The base carries a cleanroom robot's shoulder and the column behind it. Datum: mounting face, on the shoulder axis; x runs back, z up.

1. Table: four M10 at (±62.5, ±75), two 8 mm dowels at (0, ±82). Width at most 200 mm.
2. Shoulder ring, Ø161, seated at z 255: spigot Ø126 x 4; eight M6 on Ø147, 30° and 60° either side of the x axis, front and back; 5 mm dowel at 0°.
3. Column, seated at z 22: x 92 to 165, 78 wide; four M8 at (131 and 148, ±12.5), two 6 mm dowels at (140.5, ±31).
4. A motor, Ø104, hangs at z 136 to 261. Its two leads (6 and 3.5 mm) come down the column at x 102 to 122.
5. A 1.5 mm cover closes the underside: six M4 at radius 67, from 30°, and one at (157, 0). Heads with washers are 2.7 high and must clear the table.
6. Ring loads: 240 N m tilt, 178 N m twist.
7. 400 a year; no metal dies.

A tall hollow body with a foot, 400 times a year and without dies, suits sand casting in A356, with milled seats.

The drum is Ø162 outside and Ø144 inside. Tilt stresses it by only 240,000 / 156,800 mm³ = 1.5 MPa, so the 9 mm wall serves stiffness and casting. The core narrows to Ø120 at both ends. At the top this leaves a flange 18 mm thick for M6 threads 16 deep; at the bottom, a land for the cover's screws.

The column's seat stands 1.2 mm above the 20.8 mm foot, so a cutter can face it alone. Its M8 threads run 17.5 mm, right through to the recess below.

That recess is 4.5 mm deep: cover, washer and head take 4.2. A channel 22 wide and 15 high leads from the drum to the column, where it opens upward for the motor's leads. The foot's upper face and front edge have 1.1° of draft.

The part in CadQuery (millimetres):

```python
"""Base."""

import math
import cadquery as cq

PITCH = {3: 0.5, 4: 0.7, 5: 0.8, 6: 1, 8: 1.25}
CLEAR = {3: 3.4, 4: 4.5, 5: 5.5, 6: 6.6, 8: 9, 10: 11}


def polar(radius, angles, x=0):
    return [(x + radius * math.cos(math.radians(a)), radius * math.sin(math.radians(a))) for a in angles]


def pairs(*points):
    return [(x, side * y) for x, y in points for side in (1, -1)]


PRESS = 0.02
LEAD_IN = 0.5
CAST_DRAFT = 1.1
FOOT_T, FOOT_L, FOOT_W, FOOT_R = 20.8, 169, 180, 16
TONGUE_END, TONGUE_ROOT_W, TONGUE_END_W = 171, 100, 86
FOOT_BOLTS = pairs((-62.5, 75), (62.5, 75))  # four M10 on 125 x 150
DRUM_D, DRUM_TOP = 162, 255
DRUM_WALL, DRUM_MOUTH, DRUM_FLANGE_T, DRUM_PILOT = 9, 120, 18, 126
RECESS_D, RECESS_W, RECESS_END, RECESS_DEPTH = 148, 34, 165, 4.5  # for the base cover
CHANNEL_W, CHANNEL_TOP, CHANNEL_X = 22, 15, (102, 122)  # way of the motor's leads
BASE_COVER_SCREWS = polar(67, range(30, 360, 60)) + [(157, 0)]
RING_SPIGOT = 4
RING_PCD, RING_ANGLES = 147, (30, 60, 120, 150, 210, 240, 300, 330)
RING_SCREWS, RING_DOWEL = polar(RING_PCD / 2, RING_ANGLES), [(RING_PCD / 2, 0)]
COLUMN_SEAT = 22
COLUMN_W = 78
COLUMN_NOSE, COLUMN_CORNER, COLUMN_BACK = 83, 122, 165
COLUMN_SCREWS, COLUMN_DOWELS = pairs((131, 12.5), (148, 12.5)), pairs((140.5, 31))  # the screws go in from above, inside the column

# kind, diameter, depth (positive runs up, negative down), starting height, places
BASE_HOLES = [
    ("through", CLEAR[10], FOOT_T - 6, 0, FOOT_BOLTS),
    ("flat", 21, -8, FOOT_T + 1, FOOT_BOLTS),
    ("ream", 8, 10, 0, [(0, 82), (0, -82)]),  # for the table's dowels
    ("tap", 4, 8, RECESS_DEPTH, BASE_COVER_SCREWS),
    ("tap through", 8, COLUMN_SEAT - RECESS_DEPTH, RECESS_DEPTH, COLUMN_SCREWS),
    ("ream through", 6 - PRESS, COLUMN_SEAT, 0, COLUMN_DOWELS),
    ("tap", 6, -16, DRUM_TOP, RING_SCREWS),
    ("ream", 5 - PRESS, -7, DRUM_TOP, RING_DOWEL),
]


def turn(corners):
    """Revolves (radius, height) corners about the upright axis."""
    return cq.Workplane("XZ").polyline(corners).close().revolve(360, (0, 0, 0), (0, 1, 0))


def pins(d, depth, z, places):
    return cq.Workplane("XY", origin=(0, 0, z)).pushPoints(places).circle(d / 2).extrude(depth)


def cut_holes(body, table):
    for kind, d, depth, z, places in table:
        body = body.cut(pins(d, depth, z, places))
        if kind == "tap":
            body = body.cut(pins(d - PITCH[d], depth + math.copysign(2 * PITCH[d], depth), z, places))
        if kind == "ream":
            body = body.cut(pins(round(d) - 0.2, depth + math.copysign(1, depth), z, places))
    return body


def base_foot():
    lean = math.tan(math.radians(CAST_DRAFT))
    corner = FOOT_L / 2 - lean * FOOT_W / 2
    half = (
        cq.Workplane("XY")
        .polyline([
            (-FOOT_L / 2 - 0.5, 0),
            (-corner - 0.5, FOOT_W / 2),
            (corner + 0.5, FOOT_W / 2),
            (FOOT_L / 2 - 0.3, TONGUE_ROOT_W / 2),
            (TONGUE_END - lean * TONGUE_END_W / 2, TONGUE_END_W / 2),
            (TONGUE_END, 0),
        ])
        .close()
        .extrude(FOOT_T + 1)
    )
    half = half.edges("|Z").edges(">Y").fillet(FOOT_R)
    for x, y, radius in ((FOOT_L / 2, TONGUE_ROOT_W / 2, 4), (TONGUE_END, TONGUE_END_W / 2, 5)):
        half = half.edges("|Z").edges(cq.selectors.NearestToPointSelector((x, y, FOOT_T / 2))).fillet(radius)

    # the top falls away to each side of the middle
    over = (
        cq.Workplane("YZ")
        .polyline([(0, FOOT_T), (FOOT_W, FOOT_T - lean * FOOT_W), (FOOT_W, 2 * FOOT_T), (0, 2 * FOOT_T)])
        .close()
        .extrude(2 * FOOT_L, both=True)
    )
    half = (
        half.cut(over)
        .edges()
        .filter(lambda e: e.BoundingBox().zmin > FOOT_T / 2 and e.Center().y > 0.1)
        .fillet(2)
    )
    return half.mirror("XZ", union=True)


def base_body():
    drum = cq.Workplane("XY").circle(DRUM_D / 2).extrude(DRUM_TOP)
    column = (
        cq.Workplane("XY", origin=(0, 0, FOOT_T / 2))
        .polyline([
            (COLUMN_NOSE, 0),
            (COLUMN_CORNER, COLUMN_W / 2),
            (COLUMN_BACK, COLUMN_W / 2),
            (COLUMN_BACK, -COLUMN_W / 2),
            (COLUMN_CORNER, -COLUMN_W / 2),
        ])
        .close()
        .extrude(COLUMN_SEAT - FOOT_T / 2)
        .edges("|Z").edges("<X").fillet(22)
    )
    return base_foot().union(drum).union(column)


def base_core():
    mouth, inside = DRUM_MOUTH / 2, DRUM_D / 2 - DRUM_WALL
    core = turn([
        (0, 0),
        (mouth, 0),
        (mouth, FOOT_T - 2),
        (inside, FOOT_T + 4),
        (inside, DRUM_TOP - DRUM_FLANGE_T - 14),
        (mouth, DRUM_TOP - DRUM_FLANGE_T),
        (mouth, DRUM_TOP),
        (0, DRUM_TOP),
    ])
    core = (
        core.edges("%CIRCLE")
        .filter(lambda e: e.radius() < mouth + 0.1 and 1 < e.Center().z < DRUM_TOP - 1)
        .fillet(3)
    )
    return core.edges("%CIRCLE").filter(lambda e: e.radius() > inside - 0.1).fillet(6)


def pilot_bore(d, mouth, end):
    """An upright bore with a lead-in at its mouth."""
    return turn([(0, mouth), (d / 2 + LEAD_IN, mouth), (d / 2, mouth - LEAD_IN), (d / 2, end), (0, end)])


def recess():
    """A disc about the origin with a round-ended bar."""
    bar = (
        cq.Workplane("XY", origin=((RECESS_END - RECESS_W / 2) / 2, 0, 0))
        .slot2D(RECESS_END + RECESS_W / 2, RECESS_W)
        .extrude(RECESS_DEPTH)
    )
    return (
        cq.Workplane("XY")
        .circle(RECESS_D / 2)
        .extrude(RECESS_DEPTH)
        .union(bar)
        .edges("|Z").edges("<X").fillet(6)
    )


def channel(start, height):
    return (
        cq.Workplane("XY", origin=(start, 0, 0))
        .box(CHANNEL_X[1] - start, CHANNEL_W, height, centered=(False, True, False))
        .edges("|Z").fillet(7)
    )


base = (
    base_body()
    .cut(base_core())
    .cut(pilot_bore(DRUM_PILOT, DRUM_TOP, DRUM_TOP - RING_SPIGOT - 1))
    .cut(recess())
    .cut(channel(DRUM_MOUTH / 2 - 15, CHANNEL_TOP))
    .cut(channel(CHANNEL_X[0], COLUMN_SEAT))
)

result = cut_holes(base, BASE_HOLES)
```
